- Datum: underside of the servo, middle of the plan, +x toward the lead.
- The part closes the case from below and supports the circuit board.
- Case above: same outline, 40.5 × 20.2 with R1.5 corners; seam at z 4.8. Its inside is 38.5 × 18.2, R1.65, free for 1 mm above the seam. The two must line up.
- Four M2 cap screws at (±17.6, ±7.45), heads 3.8 × 2, bearing at z 2.2; nothing may stand out below.
- Board: 35.8 × 17.4 × 0.8, cut away round the screws, upper face at z 3.75. Foam presses its +x end down. Its −x end is soldered to the motor, whose length varies a little.
- Parts under the board hang down 1.4.
- Soft lead grommet through the +x wall, waist 6.15 × 3.35, centred at z 5.3.
- Dust, knocks; 20,000 a year.

The screws pull on this cover and the board needs ledges at an exact height, so it is milled from 6061-T6 in two set-ups and anodised black.

Four corner pillars take the screws. The heads sink into 4 mm bores 2.2 deep, which leaves 2.6 mm of metal under the seam. On top of each pillar a round spigot, 0.8 high, fits the inside corner of the case with 0.02 play. These four locate the cover, so no pins are needed.

Lower down the pillars widen into ledges for the board. The two at the lead's end stand at z 2.95 and carry it. The other two are 0.2 lower, because the motor already sets the height there and a second support would strain the solder. The floor is 0.8 thick, leaving 2.15 for the parts. A 5.8 wide notch in the end wall grips the lower part of the grommet.

The model, in CadQuery:

```python
"""Bottom cover."""

import math
import cadquery as cq

LENGTH, WIDTH, CORNER_R = 40.5, 20.2, 1.5
LOWER_SEAM_Z = 4.8
UPPER_SEAM_Z = 26
FOOT_CHAMFER = 0.45
FOOT_ANGLE = 30
LEAD_IN = 0.3
FOOT_H = FOOT_CHAMFER / math.tan(math.radians(FOOT_ANGLE))
WALL, FLOOR = 1, 0.8
ROOM_L, ROOM_W = LENGTH - 2 * WALL, WIDTH - 2 * WALL
SCREW_X = 17.6
SCREW_Y = 7.45
SCREW_HOLE = 2.2
SCREW_HEAD_BORE = 4
SCREW_HEAD_Z = 2.2
REGISTER_R, REGISTER_PLAY = ROOM_W / 2 - SCREW_Y, 0.02  # the layers locate on each other's inside
CORNERS = [(i * SCREW_X, j * SCREW_Y) for i in (1, -1) for j in (1, -1)]
DECK_T = 2
DECK_Z = UPPER_SEAM_Z - DECK_T
SPIGOT_H = 0.8
PILLAR_R = 1.9
LEDGE_R = 2.8
COVER_FILLET = 1.5
MOTOR_L = 20
BOARD_T = 0.8
FILM_T = 0.25
BOARD_TOP_Z = DECK_Z - MOTOR_L - FILM_T
LEDGE_Z = BOARD_TOP_Z - BOARD_T
LEDGE_PLAY = 0.2  # the board lies on the two ledges at the lead's end; the other two stand clear, since the motor's length varies
LEAD_Z = 5.3
WAIST_W = 5.8
WAIST_H = 3


def level(z):
    """The workplane at height z."""
    return cq.Workplane("XY", origin=(0, 0, z))


def case_outline():
    return cq.Sketch().rect(LENGTH, WIDTH).vertices().fillet(CORNER_R).reset()


def cover_pocket(pillar_r):
    """The bottom cover's pocket, round four corner pillars that reach pillar_r inward of the screws."""
    x, y = SCREW_X - pillar_r, SCREW_Y - pillar_r
    inner = cq.selectors.BoxSelector((-x - 0.1, -y - 0.1, -1), (x + 0.1, y + 0.1, 1))
    return (
        cq.Sketch()
        .rect(2 * x, ROOM_W)
        .rect(ROOM_L, 2 * y)
        .clean()
        .vertices(">X or <X or >Y or <Y")
        .fillet(COVER_FILLET)
        .reset()
        .vertices(inner)
        .fillet(pillar_r)
        .reset()
    )


foot = level(FOOT_H).placeSketch(case_outline()).extrude(-FOOT_H, taper=FOOT_ANGLE)
cover = level(FOOT_H).placeSketch(case_outline()).extrude(LOWER_SEAM_Z - FOOT_H).union(foot)

for pillar_r, z in ((LEDGE_R, FLOOR), (PILLAR_R, LEDGE_Z)):
    cover = cover.cut(level(z).placeSketch(cover_pocket(pillar_r)).extrude(LOWER_SEAM_Z))

half_pocket = (
    cover_pocket(PILLAR_R)
    .push([(-LENGTH / 4, 0)])
    .rect(LENGTH / 2, WIDTH, mode="i")
    .reset()
)
cover = cover.cut(level(LEDGE_Z).placeSketch(half_pocket).extrude(-LEDGE_PLAY))

spigots = level(LOWER_SEAM_Z).pushPoints(CORNERS).circle(REGISTER_R - REGISTER_PLAY).extrude(SPIGOT_H)
cover = cover.union(spigots).edges(">Z").chamfer(LEAD_IN)

screw_holes = level(0).pushPoints(CORNERS).circle(SCREW_HOLE / 2).extrude(LOWER_SEAM_Z + SPIGOT_H)
head_bores = level(0).pushPoints(CORNERS).circle(SCREW_HEAD_BORE / 2).extrude(SCREW_HEAD_Z)
lead_notch = cq.Workplane("XY").box(4 * WALL, WAIST_W, WAIST_H).translate((LENGTH / 2, 0, LEAD_Z))

result = cover.cut(screw_holes).cut(head_bores).cut(lead_notch)
```
